Ball guides under a hoist's carriage need shielding from touch, and the pod below from anything they shed. This part closes one long side. The carriage plate is 5 mm thick, its edge 296 mm from the centre, and it has three M4 threads in its top face, 290 mm from the centre and 140 mm apart. The guided arms are 30 mm wide, centred at 265 mm, and slide lengthwise out of both ends. Their tie plates hang to 48 mm below the plate's underside and, with the arms fully in, start 212 mm lengthwise from the centre; the screw heads under these hang to 50.75 mm and start at 222 mm. A flat cover, 426 mm long, already closes the middle, out to 244 mm, with its lower face 51.5 mm below the plate's underside; the two should look like one surface. There is no load beyond a knock. 120 a year are wanted.

Open ends and a constant section point to a simple channel: 5052 sheet, 1.5 mm thick, laser-cut and bent twice. It is 426 mm long.

The lower lip starts at 245 mm, leaving a 1 mm gap to the middle cover, and lies at the same level. Its upper face is 2 mm lower than the arms' tie plates, which, with the arms fully in, reach 1 mm over its ends. The screw heads under these hang 0.75 mm lower than that face, but stay 9 mm beyond the ends, so the cover must not be made longer. The upright stands 2 mm off the carriage plate's edge, so a plate or bend slightly out of size still goes together.

The top lip hooks over the plate and rests on it. Three 4.5 mm holes take M4 screws from above, so the cover comes off without disturbing the guides or the arms. The bends have a 1.5 mm inside radius, equal to the sheet's thickness, which this alloy takes without cracking.

The part in CadQuery (millimetres):

```python
"""Guide cover.

X runs along it, Y counts from the carriage's centre, and Z counts up from the cover's lower face,
51.5 below the carriage plate's underside. PLATE_Z and COVER_Z count from a level further down;
only their difference matters here.
"""

import cadquery as cq

CLEAR = {3: 3.4, 4: 4.5, 5: 5.5, 6: 6.6, 8: 9, 10: 11, 12: 13.5}  # ISO 273 clearance holes
PLATE_Z = 798
PLATE_T = 5
PLATE_Y = 296
COVER_T, COVER_X, COVER_Z, COVER_LIP, COVER_SCREWS, COVER_SCREW_Y = 1.5, 213, 746.5, 245, (-140, 0, 140), 290

y, top, r = PLATE_Y + 3.5, PLATE_Z + PLATE_T + COVER_T - COVER_Z, 2 * COVER_T
inner_r = r - COVER_T

cover = (
    cq.Workplane("YZ")
    .moveTo(COVER_LIP, 0)
    .lineTo(y - r, 0)
    .tangentArcPoint((r, r))
    .lineTo(y, top - r)
    .tangentArcPoint((-r, r))
    .lineTo(COVER_SCREW_Y - 7, top)
    .lineTo(COVER_SCREW_Y - 7, top - COVER_T)
    .lineTo(y - r, top - COVER_T)
    .tangentArcPoint((inner_r, -inner_r))
    .lineTo(y - COVER_T, r)
    .tangentArcPoint((-inner_r, -inner_r))
    .lineTo(COVER_LIP, COVER_T)
    .close()
    .extrude(COVER_X, both=True)
)

cover = (
    cover.copyWorkplane(cq.Workplane("XY", origin=(0, 0, top)))
    .pushPoints([(x, COVER_SCREW_Y) for x in COVER_SCREWS])
    .hole(CLEAR[4], COVER_T)
)

result = cover
```
